Between a robot's forearm-roll reducer and the forearm sits this ring. The forearm is a closed tube, so no tool reaches the reducer's screws once it is on. Datum: the reducer's output face, forward positive.

- Output: Ø116, six M8 on Ø84, Ø6 dowel 42 mm off axis.
- Fixed case: Ø140 from -7 back; Ø180 flange from -24 to -39, with screw heads to -18. The elbow's face is at -39.
- Cable tube: collar Ø60 x 6 with four M4 threads on Ø50, Ø32 bore.
- Forearm: face at +20, Ø140 spigot 4 mm long, twelve M8 on Ø183, Ø6 dowel on radius 91.5.
- Zeroing gauge: reamed Ø6 radial hole at -31, its mouth 130.5 mm from the axis.
- Bending 1.5 kN m in service, 3.3 kN m in a crash; twist 480 N m.
- 300 a year.

The ring is bolted to the reducer first, while its front is open, and the forearm then goes on with screws outside the joint. It moves with the arm, so I cast it in A356-T6.

A 12 mm web takes the six M8 screws. In a crash each carries about 4 x 3,300 / (6 x 0.084) = 26 kN, close to a class 12.9 screw's preload of some 29 kN. They need hardened washers, and the web's own stress in a crash is still to be tested.

Behind the web, stepped recesses of Ø186 and Ø146 clear the fixed case by 3 mm all round and its screw heads by 3 mm in depth. The rear edge stands 2 mm off the elbow.

H7 seats centre the output, the tube's collar and the forearm. The output's dowel enters a slot, so it only clocks the part. A cast fin carries the gauge hole.

The part in FreeCAD (millimetres):

```python
"""Forearm adapter. x runs forward along the forearm's roll axis (J4) and starts level with the elbow's axis (J3): the reducer's output face, the brief's datum, is at x = 232."""

import math
import FreeCAD as App
import Part
from FreeCAD import Vector


def polar(radius, angle):
    return radius * math.cos(math.radians(angle)), radius * math.sin(math.radians(angle))


def circle_of(count, pcd, start=0):
    return tuple(polar(pcd / 2, start + 360 * k / count) for k in range(count))


CLEAR = {3: 3.4, 4: 4.5, 5: 5.5, 6: 6.6, 8: 9, 10: 11, 12: 13.5, 20: 22}
STOCK = 3  # on cast faces that are machined
LEAD_IN = 0.8
PLAY = 0.04
SLOT_ROOM = 2  # a dowel's slot is this much longer than wide
GAUGE_D = 6


def between_cranks(radius, *angles):
    return tuple(polar(radius, post + angle) for post in (0, 120, 240) for angle in angles)


# hollow cycloidal reducer 30:1, 265 N m
R4_FLANGE, R4_PILOT, R4_SEAT, R4_OUTPUT = 180, 140, 39, 116
R4_OUTPUT_SCREW = 8
R4_OUTPUT_AT = between_cranks(42, -18, 18)
R4_DOWEL = (6, 42)  # diameter, radius

END_PLAY = 0.2
G4_TUBE_BORE = 32
G4_COLLAR = (60, 6, 4, 50)  # of the tube: diameter, height, screw, pitch circle
G4_COLLAR_SEAT = G4_COLLAR[1] + END_PLAY

J4_OUTPUT_X = 232
ROOT_R = 101
ROOT_X = 252
ROOT_SPIGOT = 140
ROOT_BOLTS = circle_of(12, 183, 15)
ADAPTER_X, ADAPTER_WEB = J4_OUTPUT_X - R4_SEAT + 2, 12


def oblong(x, width, height, radius, v=0):
    """A rounded rectangle across x, its middle at z = v."""
    a, b, r = width / 2, height / 2, radius
    k = r * (1 - math.sqrt(0.5))
    arcs = [
        [Vector(x, y, v + z) for y, z in points]
        for points in (
            ((a, b - r), (a - k, b - k), (a - r, b)),
            ((r - a, b), (k - a, b - k), (-a, b - r)),
            ((-a, r - b), (k - a, k - b), (r - a, -b)),
            ((a - r, -b), (a - k, k - b), (a, r - b)),
        )
    ]
    edges = []
    for arc, following in zip(arcs, arcs[1:] + arcs[:1]):
        edges.append(Part.Arc(*arc).toShape())
        edges.append(Part.LineSegment(arc[2], following[0]).toShape())
    return Part.Wire(edges)


def drill(x, at, d, depth, through=False):
    """Cutters for like holes that go down along -x from a face at x."""
    low = depth + 0.5 * through
    return [Part.makeCylinder(d / 2, low + 0.5, Vector(x - low, y, z), Vector(1, 0, 0)) for y, z in at]


def output_slot():
    """The pilot centres a reducer's output, and its dowel only clocks it."""
    dowel, radius = R4_DOWEL
    r, half = (dowel + PLAY) / 2, SLOT_ROOM / 2
    x, inner, outer = J4_OUTPUT_X, radius - half, radius + half
    wire = Part.Wire([
        Part.LineSegment(Vector(x, inner, -r), Vector(x, outer, -r)).toShape(),
        Part.Arc(Vector(x, outer, -r), Vector(x, outer + r, 0), Vector(x, outer, r)).toShape(),
        Part.LineSegment(Vector(x, outer, r), Vector(x, inner, r)).toShape(),
        Part.Arc(Vector(x, inner, r), Vector(x, inner - r, 0), Vector(x, inner, -r)).toShape(),
    ])
    return Part.Face(wire).extrude(Vector(dowel + 2, 0, 0))


def gauge_hole(x, top, depth=8):
    """For zeroing: a gauge with two pins bridges the seam between this part and the elbow."""
    floor = top - depth
    hole = Part.makeCylinder(GAUGE_D / 2, depth + 0.5, Vector(x, 0, floor))
    # The cone that the drill leaves under a blind hole
    r = GAUGE_D / 2 - 0.1
    point = Part.makeCone(0, r, 0.6 * r, Vector(x, 0, floor - 0.6 * r))
    return [hole, point]


def adapter_body():
    back, front = ADAPTER_X - STOCK, ROOT_X + STOCK
    flange_r, case_r = (R4_FLANGE + 6) / 2, (R4_PILOT + 6) / 2
    output_r, collar_r = R4_OUTPUT / 2, G4_COLLAR[0] / 2
    cable_r, spigot_r = (G4_TUBE_BORE + 2) / 2, ROOT_SPIGOT / 2
    case_floor = J4_OUTPUT_X - 4
    collar_floor = J4_OUTPUT_X + G4_COLLAR_SEAT
    web_front = J4_OUTPUT_X + ADAPTER_WEB

    profile = [
        # flange
        (back, flange_r),
        (ADAPTER_X + 22, flange_r),
        # case
        (ADAPTER_X + 22, case_r),
        (case_floor, case_r),
        # output
        (case_floor, output_r + LEAD_IN),
        (case_floor + LEAD_IN, output_r),
        (J4_OUTPUT_X, output_r),
        # collar
        (J4_OUTPUT_X, collar_r + LEAD_IN),
        (J4_OUTPUT_X + LEAD_IN, collar_r),
        (collar_floor, collar_r),
        # cable way
        (collar_floor, cable_r),
        (web_front, cable_r),
        # forearm
        (web_front, spigot_r),
        (ROOT_X - LEAD_IN, spigot_r),
        (ROOT_X, spigot_r + LEAD_IN),
        (front, spigot_r + LEAD_IN),
        # outside
        (front, ROOT_R - 0.6),
        (back, ROOT_R + 1),
    ]
    points = [Vector(x, r, 0) for x, r in profile]
    ring = Part.Face(Part.makePolygon(points + points[:1])).revolve(Vector(0, 0, 0), Vector(1, 0, 0), 360)

    # the fin with J4's gauge hole
    fin = Part.makeLoft(
        [oblong(x, width, top - 94, 2, (top + 94) / 2)
         for x, width, top in ((back, 15, 131), (ADAPTER_X + 12, 14, 130), (ADAPTER_X + 34, 12, 102))],
        True, True)

    machined = Part.makeBox(ROOT_X - ADAPTER_X, 400, 400, Vector(ADAPTER_X, -200, -200))
    return ring.fuse(fin).removeSplitter().common(machined)


web_front = J4_OUTPUT_X + ADAPTER_WEB
cutters = [output_slot()]
# output
cutters += drill(web_front, R4_OUTPUT_AT, CLEAR[R4_OUTPUT_SCREW], ADAPTER_WEB, True)
# tube
cutters += drill(web_front, circle_of(4, G4_COLLAR[3], 45), CLEAR[G4_COLLAR[2]], ADAPTER_WEB - G4_COLLAR_SEAT, True)
# gauge
cutters += gauge_hole(ADAPTER_X + 6, 130.5)
# forearm
cutters += drill(ROOT_X, ROOT_BOLTS, 8, 20)
# forearm dowel
cutters += drill(ROOT_X, ((ROOT_R - 9.5, 0),), 6, 10)

adapter = adapter_body()
for cutter in cutters:
    adapter = adapter.cut(cutter)

result = adapter
Part.show(result)
```
